- Cables climb a column inside a robot. This part ties them at three heights, so that they neither sag nor rub.
- The column is a pair of pillars, each 20 mm wide, with slots for M5 nuts 150 mm apart. The part spans their flat rear faces.
- Cables are held in nylon clips, 10 mm wide, for M4 screws with nuts. The larger clip, for a 12 mm bundle, is 26 mm long in all.
- Up to four bundles side by side, in front of the part or behind it.
- A snagged cable may pull with 50 N.
- Bare hands work close to it.
- Three per robot: 450 a year.

A plain flat bar does this job, and one pattern serves all three heights. It is laser cut from 3 mm aluminium, 176 × 20 mm, with 4 mm corners. Tumbling takes off the sharp edges that would cut hands and cable jackets.

Two 5.5 mm holes, 150 mm apart, take the pillar screws. Between them are four 4.5 mm holes at 28 mm pitch, just more than the 26 mm clip, so neighbours fit side by side. Through holes with nuts let a clip sit on either face.

The 50 N pull at an inner hole bends the bar with 50 × 61 × 89 / 150 = 1,810 N mm. Across the hole, 15.5 mm of width remains, which gives 78 MPa; this alloy yields at roughly 190. The bar bends about 1 mm, which a cable doesn't mind.

The part in FreeCAD (millimetres):

```python
"""Clip bar. It spans the pillars and carries the cables' clips."""

import FreeCAD as App
import Part
from FreeCAD import Vector

CLEAR = {2.2: 2.5, 3: 3.4, 4: 4.5, 5: 5.5, 6: 6.6}  # clearance holes
SIDES = (1, -1)
SHEET = 3
PILLAR_X = 75
BOARD_TRAY_SIZE = (176, 180)
CLIP_BAR_W = 20
CLIP_HOLES = (-42, -14, 14, 42)


def both(fix):
    """The left and the right point of a fixing (x, y, z)."""
    return [(side * fix[0], *fix[1:]) for side in SIDES]


def pierce(shape, *holes):
    """Cuts round holes through the sheet, given as (diameter, points)."""
    drills = [
        Part.makeCylinder(diameter / 2, SHEET + 2, Vector(x, y, -1))
        for diameter, points in holes
        for x, y in points
    ]
    return shape.cut(Part.makeCompound(drills))


bar = Part.makeBox(
    BOARD_TRAY_SIZE[0], CLIP_BAR_W, SHEET,
    Vector(-BOARD_TRAY_SIZE[0] / 2, -CLIP_BAR_W / 2, 0),
)
corners = [e for e in bar.Edges if abs(e.CenterOfMass.z - SHEET / 2) < 1e-6]
bar = bar.makeFillet(4, corners)
bar = pierce(bar, (CLEAR[5], both((PILLAR_X, 0))), (CLEAR[4], [(x, 0) for x in CLIP_HOLES]))

result = bar
Part.show(result)
```
